- Housing for a rental robot's mains inlet and 48 V supply, on the front of its foot.
- Datum: centre of the mounting face; x across, y up, mm.
- Foot: 72 wide, M5 threads at (±20, ±90), 14 mm cord hole at (0, -122).
- Supply: 127 x 216, 49 high on feet that keep it 8 clear. Four M4 screws, 90 x 228 apart, the right-hand pair 50 from its middle. It has a fan and needs air.
- Mains inlet, reached from the side: cutout 28 x 48, two screws 58 apart, flange 34 x 66, 26 deep behind the flange.
- A flat lid closes the front. Box and lid must be earthed.
- Room: 250 wide, 340 high, 200 deep.
- It gets kicked, and bumped by trolleys.
- 200 a year.

Kicks and mains voltage ask for a stiff, earthed metal shell. A folded sheet box would need welded corners and added lid nuts. A sand casting in A356 has both in one piece, and 200 a year suits a simple pattern. Rim, openings and threads are milled.

It measures 180 x 280 x 72 mm, with walls of 4 mm at the rim and draft of 1.2 degrees outside and 1.5 inside. Solid corners take the lid's M5 threads.

The supply sits 12 mm off centre. The inlet then ends 11 mm short of it, which leaves a way for the leads. Above the supply, 19 mm remain for wiring.

Twenty-two slots of 28 x 6 mm go through the back. They start 47 mm from the middle, beyond the foot's edge at 36, so air reaches them. The mounting screws are countersunk under the supply. The inlet sits in a flat recess, which the side's draft makes 0.4 mm deep toward the back and 1.2 mm toward the lid, and two M4 threads take the earth wires. Two 12 mm holes in the underside take vent plugs.

CAD program (CadQuery, mm):

```python
"""Box. Lies on its back: y is up on the robot, z toward the lid."""

import math
import cadquery as cq


def grid(us, vs):
    return [(u, v) for u in us for v in vs]


def both(v):
    return (-v, v)


BOX_W = 180
BOX_H = 280
BOX_DEEP = 72
BOX_WALL = 4
BOX_BACK = 4
LID_SCREWS, BOX_SCREWS, BOX_LEAD = grid(both(79), both(129)), grid(both(20), both(90)), (0, -122)
SUPPLY_AT = (-12, 2)
SUPPLY_EARS = grid((-40, 50), both(114))
INLET_AT, INLET_CUT, BREATHERS, EARTHS = 38, (28, 48), both(13), grid([68], (-70, -95))  # the inlet is an IEC 60320 C14
LEAD_HOLE = 14


def rect(w, h, r):
    return cq.Sketch().rect(w, h).vertices().fillet(r)


def sunk(points, level, profile):
    """Turned cutters at points on a level; the profile is in (radius, z)."""
    tool = cq.Workplane("XZ").polyline(profile).close().revolve(360, (0, 0, 0), (0, 1, 0)).val()
    return cq.Workplane("XY", origin=(0, 0, level)).pushPoints(points).eachpoint(lambda loc: tool.moved(loc), True)


def tapped(points, level, m, pitch, depth):
    """Blind threads, with the tap drill's run-out."""
    core, run = m - pitch, depth + 2 * pitch
    return sunk(points, level, [(0, 0), (m / 2, 0), (m / 2, -depth), (core / 2, -depth), (core / 2, -run), (0, -run - 0.18 * core)])


def countersunk(points, level, m, clear, depth, above=0.01):
    head = 2.24 * m
    return sunk(points, level, [(0, above), (head / 2, above), (head / 2, 0), (clear / 2, (clear - head) / 2), (clear / 2, -depth), (0, -depth)])


def box_outside():
    shrink = math.tan(math.radians(1.2)) * BOX_DEEP
    return (
        cq.Workplane("XY")
        .placeSketch(
            rect(BOX_W - 2 * shrink, BOX_H - 2 * shrink, 10 - shrink),
            rect(BOX_W, BOX_H, 10).moved(cq.Location((0, 0, BOX_DEEP))),
        )
        .loft(ruled=True)
        .faces("<Z")
        .edges()
        .fillet(BOX_WALL + 3)
    )


def box_inside(top):
    slope = math.tan(math.radians(1.5))

    def room(level):
        u, v = (size / 2 - BOX_WALL - slope * (BOX_DEEP - level) for size in (BOX_W, BOX_H))
        # ends of the three arcs round a lid screw's post
        corner = [(u, v - 17), (u - 3, v - 14), (u - 7, v - 14), (u - 14, v - 7), (u - 14, v - 3), (u - 17, v)]
        points = [(sx * a, sy * b) for sx, sy in ((1, 1), (-1, 1), (-1, -1), (1, -1)) for a, b in corner[::sx * sy]]
        wire = cq.Workplane("XY", origin=(0, 0, level)).moveTo(*points[-1])
        for start, end in zip(points[::2], points[1::2]):
            wire = wire.lineTo(*start).tangentArcPoint(end, relative=False)
        return wire.close().val()

    solid = cq.Solid.makeLoft([room(BOX_BACK), room(top)], True)
    return cq.Workplane(obj=solid).faces("<Z").edges().fillet(2)


BOX_VENTS = grid(both(61), range(-45, 106, 15))

box = box_outside().cut(box_inside(BOX_DEEP + 1))
box = box.cut(tapped(LID_SCREWS, BOX_DEEP, 5, 0.8, 12))
box = box.cut(countersunk(BOX_SCREWS, BOX_BACK, 5, 5.5, BOX_BACK))

floor_holes = (
    cq.Workplane("XY")
    .pushPoints([(x + SUPPLY_AT[0], y + SUPPLY_AT[1]) for x, y in SUPPLY_EARS] + EARTHS)
    .circle(4 / 2)
    .pushPoints([BOX_LEAD])
    .circle(LEAD_HOLE / 2)
    .extrude(BOX_BACK)
)
vents = cq.Workplane("XY").pushPoints(BOX_VENTS).placeSketch(rect(28, 6, 2.95)).extrude(BOX_BACK + 1)
box = box.cut(floor_holes).cut(vents)

# inlet, on the +x side
inlet_face = cq.Plane(origin=(BOX_W / 2 - 1.5, 0, INLET_AT), xDir=(0, 1, 0), normal=(1, 0, 0))
box = (
    box.cut(cq.Workplane(inlet_face).placeSketch(rect(INLET_CUT[1] + 22, INLET_CUT[0] + 12, 5)).extrude(BOX_W / 2))
    .cut(
        cq.Workplane("YZ", origin=(BOX_W / 2 - 8, 0, INLET_AT))
        .placeSketch(rect(INLET_CUT[1], INLET_CUT[0], 2.6))
        .extrude(BOX_W / 2)
    )
    .cut(cq.Workplane(inlet_face).pushPoints(grid(both(29), [0])).circle(3 / 2).extrude(-6))
)

# breathers, on the -y side
breather_face = cq.Plane(origin=(0, 1.5 - BOX_H / 2, INLET_AT), xDir=(1, 0, 0), normal=(0, -1, 0))
box = (
    box.cut(cq.Workplane(breather_face).placeSketch(rect(56, 30, 5)).extrude(BOX_H / 2))
    .cut(cq.Workplane(breather_face).pushPoints(grid(BREATHERS, [0])).circle(12 / 2).extrude(-6))
)

result = box
```
